This link joins a toy robot's shoulder to its elbow. Both joints are posed by hand and held by friction. Two a robot make 400,000 a year.

Origin at the shoulder ball's centre, x outward, y back, z up. The torso has a split cup for a 7.6 mm ball, with a 6.8 mm mouth facing outward, relieved for a stem of up to 4.6 mm that leaves about 17 degrees upward. The link turns all round about x, and tilts 20 degrees up, 26 down and 25 fore and aft.

The elbow's axis runs along y through x = 14.8, z = −9.0. There the forearm has a 3.6 mm pivot and a slot whose ends stop a 5.2 mm wide bar. A flat pad lies 2.2 behind the centre, and the seat of a 4 × 1.5 rubber ring 3.4 in front, to be squeezed to 1.2. Elbow friction reaches 80 N mm.

Both ends rub, one in a cup and one on a pad, so the link is moulded in black acetal, which slides and wears well.

To leave the cup upward and still reach an elbow 9 mm below, the stem bends through 73 degrees at a radius of 6 mm. It is 4.4 mm thick, which clears the relieved mouth. The full elbow friction stresses it by 80 N mm / 8.4 mm³ = 10 MPa, far below yield.

The elbow end is a flat tongue, 4.4 mm thick, which fills the space between pad and squeezed ring. It is 5.2 mm wide to meet the slot's ends, and its 3.8 mm hole runs on the pivot with 0.2 mm of play. The end is rounded to a 3.3 mm radius.

A 2.8 mm hole cores the ball from the torso side, where it is hidden. Without it the thick ball would sink and lose its roundness.

The model, in CadQuery:

```python
"""Upper arm. Origin at the shoulder ball."""

import math
import cadquery as cq

DRAFT = 1  # degrees, plastics
PLAY = 0.2  # in running fits
ARM_RISE, ARM_FALL = 25, 48  # slope of the upper arm at the ball and at the elbow
ARM_START, ARM_BEND_R, ARM_TO_COLLAR, ARM_TO_ELBOW = 0.8, 6, 1.6, 10.6
STEM_D = 4.4
BALL_D = 7.6
ARM_COLLAR_D, ARM_COLLAR_LENGTH = 7, 3.3
TONGUE_WIDTH, TONGUE_THICK, TONGUE_R = 5.2, 4.4, 3.3
BALL_CORE = 2.8  # cored hole
ELBOW_PIN_D = 3.6


def polar(length, angle):
    """A step in the XZ plane, angle from +x toward +z."""
    return cq.Vector(length * math.cos(math.radians(angle)), 0, length * math.sin(math.radians(angle)))


BEND_START = polar(ARM_START, ARM_RISE)
BEND_CENTRE = BEND_START + polar(ARM_BEND_R, ARM_RISE - 90)
BEND_END = BEND_CENTRE + polar(ARM_BEND_R, 90 - ARM_FALL)

way = polar(1, -ARM_FALL)
elbow = BEND_END + way * ARM_TO_ELBOW
collar = BEND_END + way * (ARM_TO_COLLAR - ARM_COLLAR_LENGTH / 2)

ring = (
    cq.Workplane(cq.Plane(origin=collar, xDir=(0, 1, 0), normal=way))
    .circle(ARM_COLLAR_D / 2)
    .extrude(ARM_COLLAR_LENGTH)
    .edges("%CIRCLE")
    .fillet(0.6)
)

# the stem bends down about an axis along +y and ends inside the collar
stem = (
    cq.Workplane(cq.Plane(origin=BEND_START, xDir=(0, 1, 0), normal=polar(1, ARM_RISE)))
    .circle(STEM_D / 2)
    .revolve(ARM_RISE + ARM_FALL + 5, (0, -ARM_BEND_R), (1, -ARM_BEND_R))
)

tongue_length = (elbow - collar).Length - 1
tongue_profile = (
    cq.Sketch()
    .circle(TONGUE_R)
    .push([(tongue_length / 2, 0)])
    .rect(tongue_length, TONGUE_WIDTH)
    .reset()
    .circle((ELBOW_PIN_D + PLAY) / 2, mode="s")
)
tongue = (
    cq.Workplane(cq.Plane(origin=elbow, xDir=way * -1, normal=(0, -1, 0)))
    .placeSketch(tongue_profile)
    .extrude(TONGUE_THICK / 2, both=True)
)

# the hole that cores out the ball from behind
ball_core = cq.Workplane("YZ", origin=(-5, 0, 0)).circle(BALL_CORE / 2).extrude(6.5, taper=DRAFT)

result = (
    cq.Workplane("YZ")
    .sphere(BALL_D / 2)
    .union(stem)
    .union(ring)
    .union(tongue)
    .cut(ball_core)
)
```
